Design the window pane for a toy robot's eyes. Thirty blue lamps behind it must shine through, yet stay hidden when off. Children will press it with a thumb.

It fits the front of a helmet with a 1.8 mm wall, from inside. Sizes are x from the middle and z from the floor. The window, one half: (0, 360.5), (12, 368.5), (22, 370), (25.4, 363.5), (24.8, 354), (17, 344), (5, 337), the first two corners sharp, the others rounded 1, 3, 12, 20 and 10 mm. It has this size 16.5 mm ahead of the helmet's seam and widens forward from there by 0.6° a side.

The helmet's level sections are full ovals (exponent 2.3). Half width and depth ahead of its rear seam: 24.5 and 33 at z 333; 27.3 and 35.3 at 342; 28.5 and 36.3 from 352 to 364; 27.7 and 35.3 at 374.

Behind the pane, four fixed pins, 3 mm across, end 3.3 mm below the helmet's outer surface, at (±6, 345.5) and (±14, 363). 60,000 a year.

Smoked polycarbonate hides the unlit lamps and passes their light, and it bends under a thumb where acrylic could crack. It is injection moulded and drawn forward.

The pane follows the helmet's curve, 0.7 mm below its surface, so the window's edge takes the scratches. It fills the opening with a gap of 0.2 mm at the outer corners and up to 0.6 mm in the middle, where the draft of pane and window adds up. Its back is 3.2 mm below the helmet's surface, which makes the pane 2.5 mm thick and leaves 0.1 mm to the four pins. Pressed from outside, it lands on them almost at once.

To stop it falling out forward, a lip 1.3 mm thick lies behind the wall. It reaches about 1.3 mm below the window's lower edge and 2 mm above the notch in the middle. Lip and pins trap the pane, so it needs no glue, which could haze it. The back is cut flat at the sides, 14 mm ahead of the helmet's seam.

The model, in CadQuery:

```python
"""Visor. A smoked pane that fills the window from inside, with a flange behind the wall."""

import math
import cadquery as cq

WALL = 1.8
RIB_DRAFT = 0.6
SHELL_DRAFT = 2.5
SEAT = 0.1
FAR, ARCH_STEPS, SKIN_STEPS = 450, 16, 18
HEAD = tuple((z, -half, half, front, rear, 2.3) for z, half, front, rear in (
    (322, 17, 20, 15.5), (327, 21, 29, 18.5), (333, 24.5, 33, 21.5), (342, 27.3, 35.3, 24), (352, 28.5, 36.3, 26), (364, 28.5, 36.3, 27),
    (374, 27.7, 35.3, 26.5), (383, 24.8, 32.5, 24), (391, 19.3, 27, 19.5), (396, 12.3, 19.5, 13.5), (399, 5.5, 10, 6.5), (400, 2.5, 4, 2.5)))
VISOR_Y = -16.5
VISOR = [(0, 360.5), (12, 368.5), (22, 370, 1), (25.4, 363.5, 3), (24.8, 354, 12), (17, 344, 20), (5, 337, 10)]


def lean(length, degrees):
    return abs(length) * math.tan(math.radians(degrees))


def both(half):
    """A symmetric outline from its right half."""
    return [*half, *((-p[0], *p[1:]) for p in reversed(half) if p[0])]


def grown(outline, by):
    """An outline of corners (u, v) or (u, v, radius), moved outward."""
    points = [cq.Vector(*p[:2]) for p in outline]
    hand = math.copysign(1, sum(a.cross(b).z for a, b in zip(points, points[1:] + points[:1])))
    moved = []
    for k, p in enumerate(points):
        a, b = (p - points[k - 1]).normalized(), (points[(k + 1) % len(points)] - p).normalized()
        corner = p + (a + b).cross(cq.Vector(0, 0, hand)) * (by / (1 + a.dot(b)))
        radius = outline[k][2] if len(outline[k]) > 2 else 0
        moved.append((corner.x, corner.y, radius and max(radius + by * math.copysign(1, a.cross(b).z * hand), 0.2)))
    return moved


def contour(points, radii):
    """A closed wire through points, its corners rounded."""
    arcs, ends = [], []
    for k, (p, r) in enumerate(zip(points, radii)):
        a, b = (points[k - 1] - p).normalized(), (points[(k + 1) % len(points)] - p).normalized()
        half = a.getAngle(b) / 2
        ends.append((p + a * (r / math.tan(half)), p + b * (r / math.tan(half))))
        middle = p + (a + b).normalized() * (r / math.sin(half) - r)
        arcs.append([cq.Edge.makeThreePointArc(ends[k][0], middle, ends[k][1])] if r else [])
    return cq.Wire.assembleEdges(
        [e for k in range(len(points)) for e in (*arcs[k], cq.Edge.makeLine(ends[k][1], ends[(k + 1) % len(points)][0]))])


def prism(outline, start, end, draft=RIB_DRAFT):
    """A drafted extrusion along y: true to the outline at start, narrower at end."""
    rings = [(y, grown(outline, by)) for y, by in ((start, 0), (end, -lean(end - start, draft)))]
    return cq.Solid.makeLoft([contour([cq.Vector(x, y, z) for x, z, _ in ring], [p[2] for p in ring]) for y, ring in rings], True)


def bisect(values, x):
    """How many of the rising values are no greater than x."""
    return sum(v <= x for v in values)


def running(lengths):
    """The running total of lengths, from 0."""
    totals = [0]
    for length in lengths:
        totals.append(totals[-1] + length)
    return totals


def eased(rows, z):
    """The row at height z, on curves that pass through the rows and never overshoot them."""
    rates = [[(v - u) / (b[0] - a[0]) for u, v in zip(a, b)] for a, b in zip(rows, rows[1:])]
    slopes = [rates[0], *([2 * p * q / (p + q) if p * q > 0 else 0 for p, q in zip(a, b)] for a, b in zip(rates, rates[1:])), rates[-1]]
    k = min(max(bisect([r[0] for r in rows], z) - 1, 0), len(rows) - 2)
    h = rows[k + 1][0] - rows[k][0]
    t = (z - rows[k][0]) / h
    return [(1 + 2 * t) * (1 - t) ** 2 * a + t * (1 - t) ** 2 * h * p + t * t * (3 - 2 * t) * b + t * t * (t - 1) * h * q
            for a, b, p, q in zip(rows[k], rows[k + 1], slopes[k], slopes[k + 1])]


def arch(x0, x1, depth, n):
    """Points at even steps round half a section. n: 2 is an ellipse, 3 full, 5 nearly square."""
    turns = [k * math.pi / 120 for k in range(121)]
    fine = [((x0 + x1) / 2 + ((x1 - x0) / 2 - lean(depth, SHELL_DRAFT) * rise) * math.copysign(abs(math.cos(t)) ** (2 / n), math.cos(t)), depth * rise)
            for t in turns for rise in [round(math.sin(t), 12) ** (2 / n)]]
    run = running(math.dist(a, b) for a, b in zip(fine, fine[1:]))
    steps = [(min(bisect(run, s := run[-1] * k / ARCH_STEPS), 120) - 1, s) for k in range(ARCH_STEPS + 1)]
    return [tuple(a + (b - a) * (s - run[i]) / (run[i + 1] - run[i]) for a, b in zip(fine[i], fine[i + 1])) for i, s in steps]


def skin(rows, out=0.0):
    """The front half of a sculpted body, out mm above its true surface, which runs on a little past y = 0.
    rows: (z, x from, x to, depth in front, depth behind, fullness)."""
    fine = [eased(rows, rows[0][0] + (rows[-1][0] - rows[0][0]) * k / 200) for k in range(201)]
    run = running(math.hypot(b[0] - a[0], max(abs(v - u) for u, v in zip(a[1:5], b[1:5]))) for a, b in zip(fine, fine[1:]))
    around, sections = 2 * ARCH_STEPS, []
    for k in range(SKIN_STEPS + 1):
        i = min(bisect(run, s := run[-1] * k / SKIN_STEPS), 200) - 1
        z = fine[i][0] + (fine[i + 1][0] - fine[i][0]) * (s - run[i]) / (run[i + 1] - run[i])
        under, here, over = ([*(cq.Vector(x, y, r[0]) for x, y in arch(r[1], r[2], r[4], r[5])),
                              *(cq.Vector(x, -y, r[0]) for x, y in arch(r[1], r[2], r[3], r[5])[-2:0:-1])]
                             for r in (eased(rows, z + step) for step in (-0.5, 0, 0.5)))
        normals = [(here[(j + 1) % around] - here[j - 1]).cross(over[j] - under[j]).normalized() for j in range(around)]
        lift = sum(n.z for n in normals) / around
        ring = [p + cq.Vector(0, 0, out * lift) + cq.Vector(n.x, n.y, 0) * (out * (1 - lift * n.z) / (1 - n.z ** 2))
                for p, n in zip(here, normals)]
        points = [ring[0], *ring[:ARCH_STEPS - 1:-1]]
        points = [points[0] * 2 - points[1], *points, points[-1] * 2 - points[-2]]
        curve = cq.Edge.makeSpline(points, parameters=list(range(len(points))))
        sections.append(cq.Wire.assembleEdges([curve, cq.Edge.makeLine(points[-1], points[0])]))
    return cq.Workplane(obj=cq.Solid.makeLoft(sections))


pane = skin(HEAD, -0.7).intersect(cq.Workplane(obj=prism(grown(both(VISOR), -0.13), VISOR_Y + 2.5, -45)))
flange = skin(HEAD, -WALL - SEAT).intersect(
    cq.Workplane(obj=prism(both([(0, 363), (11, 370), (27, 372), (27, 349), (17.5, 341.5), (5, 335.3)]), -9, -45)))
outside = pane.union(flange)

# All that lies behind the flat parting belongs to the core
behind = cq.Workplane("XZ", origin=(0, VISOR_Y + 2.5, 0)).rect(2 * FAR, 2 * FAR).extrude(-FAR)
core = skin(HEAD, -WALL - 1.4).union(behind)

result = outside.cut(core)
```
